- Job: turn a wheel axle in a toy train bogie, and be its bearing.
- Datum: the axle's middle; y runs along the axle.
- A cross axle, 4.8 over arms of 1.8, is pushed through by hand and must stay put.
- Bearing seats: 6.8 bore in both side walls, from 14.3 to 15.9 either side, split at the axle's height; the upper and lower shells close round the journals. Wheels start at 16.3.
- Driving spur: 13 teeth, module 0.5, 20 degrees, profile shift +0.2, at y 4 to 8, on an axis 8.75 away.
- On the spur's axis a disc of 5.1 radius turns at y 3 to 4.
- Fixed cheeks at y 4.35 and 7.85 reach to 3.8 from the axis; the floor is 6.3 away.
- Worst torque 0.034 N m, with the motor stalled; about 2 N of weight an axle.
- Greased once, indoors. 400,000 a year.

One moulding does both jobs: a barrel 31.4 long with a 22-tooth gear on it. The centre distance sets the teeth: 2 x 8.75 / 0.5 - 13 = 22, with a shift of -0.2 to balance the spur's.

Acetal slides well in a plain seat. At stall the tooth force is 0.034 / 0.0055 = 6.2 N. On a face 3.2 wide that bends the teeth with roughly 13 MPa, which acetal bears easily.

The barrel is 7.0 thick at the gear, because the neighbouring disc comes within 8.75 - 5.1 = 3.65 of the axis. It tapers to journals of 6.6, which leave 0.2 in the seats. The cheeks hold the gear sideways with 0.15 on each side.

The cross bore grips by 0.03 over its middle 8 mm only. From there it opens by 0.6 degrees to both ends, so that two core pins can draw and the axle enters easily.

CAD program (build123d, mm):

```python
"""Axle gear. It is drawn along z, which is the brief's y; z = 0 is the axle's middle."""

import math
from build123d import *

CROSS_D, CROSS_ARM, CROSS_GRIP = 4.8, 1.8, 0.03
DRAFT, NO_DRAFT_TO = 0.6, 3  # degrees; a pad taller than 3 leans by the draft unless told otherwise
MODULE, PRESSURE_ANGLE, BACKLASH = 0.5, 20, 0.05
AXLE_GEAR_Z = 22
SPUR_SHIFT = 0.2
AXLE_GEAR_Y = (4.5, 7.7)
BARREL_D = 7
JOURNAL_D = 6.6
JOURNAL_L = 1.8
BARREL_HALF = 15.7
BARREL_GRIP = 4


def polygon(points):
    turning = sum(a[0] * b[1] - a[1] * b[0] for a, b in zip(points, points[1:] + points[:1]))
    with BuildSketch() as sketch:
        Polygon(*(points if turning > 0 else points[::-1]), align=None)
    return sketch.sketch


def cross(less=0, d=CROSS_D, arm=CROSS_ARM):
    with BuildSketch() as sketch:
        Rectangle(2 * d, arm - less)
        Rectangle(arm - less, 2 * d)
        Circle((d - less) / 2, mode=Mode.INTERSECT)
    return sketch.sketch


def polar(r, degrees):
    return r * math.cos(math.radians(degrees)), r * math.sin(math.radians(degrees))


def gear_outline(teeth, shift, tip_d=None, turn=0):
    """Involute teeth; the first points along the angle turn."""
    angle, pitch_r = math.radians(PRESSURE_ANGLE), MODULE * teeth / 2
    base_r, root_r = pitch_r * math.cos(angle), pitch_r - MODULE * (1.25 - shift)
    tip_r = tip_d / 2 if tip_d else pitch_r + MODULE * (1 + shift)
    involute = lambda a: math.tan(a) - a
    at_base = (MODULE * (math.pi / 2 + 2 * shift * math.tan(angle)) - BACKLASH) / (2 * pitch_r) + involute(angle)
    half = lambda r: math.degrees(at_base - involute(math.acos(min(base_r / r, 1))))
    flank = [root_r, (max(root_r, base_r) + tip_r) / 2 - 0.1, tip_r]
    with BuildSketch() as sketch:
        with BuildLine():
            for tooth in range(teeth):
                mid = turn + tooth * 360 / teeth
                rising, falling = ([polar(r, mid + side * half(r)) for r in flank] for side in (-1, 1))
                ThreePointArc(*rising)
                Line(rising[2], falling[2])
                ThreePointArc(*falling[::-1])
                Line(falling[0], polar(root_r, mid + 360 / teeth - half(root_r)))
        make_face()
    return sketch.sketch


def pad(sketch, start, end, on=Plane.XY, draft=None, mode=Mode.ADD):
    """Extrudes a sketch from the height start to end. A tall pad narrows toward its end by the draft."""
    if draft is None:
        draft = DRAFT if abs(end - start) > NO_DRAFT_TO + 0.001 else 0
    plane = on.offset(start)
    if end < start:
        sketch, plane = sketch.mirror(Plane.XZ), Plane(plane.origin, plane.x_dir, -plane.z_dir)
    faces = [plane * (face if face.normal_at().Z > 0 else -face) for face in sketch.faces()]
    extrude(faces, abs(end - start), taper=draft, mode=mode)


def pocket(sketch, mouth, floor, on=Plane.XY, draft=None):
    pad(sketch, mouth, floor, on, draft, Mode.SUBTRACT)


def turned(points, mode=Mode.ADD, arc=360):
    """Revolves a profile of (radius, z) about z."""
    revolve(Plane.XZ * polygon(points), Axis.Z, arc, mode=mode)


journal, shoulder = JOURNAL_D / 2, BARREL_HALF - JOURNAL_L
with BuildPart() as gear:
    turned([(0, -BARREL_HALF), (journal, -BARREL_HALF), (journal, -shoulder), (BARREL_D / 2, AXLE_GEAR_Y[0]), (BARREL_D / 2, AXLE_GEAR_Y[1]), (journal, shoulder), (journal, BARREL_HALF), (0, BARREL_HALF)])
    pad(gear_outline(AXLE_GEAR_Z, -SPUR_SHIFT), *AXLE_GEAR_Y, draft=0)
    pocket(cross(CROSS_GRIP), -BARREL_GRIP, BARREL_GRIP, draft=0)
    for end in (-1, 1):  # the cross grips in the middle and opens toward both mouths
        pocket(cross(CROSS_GRIP), end * BARREL_GRIP, end * BARREL_HALF, draft=-DRAFT)

result = gear.part
```
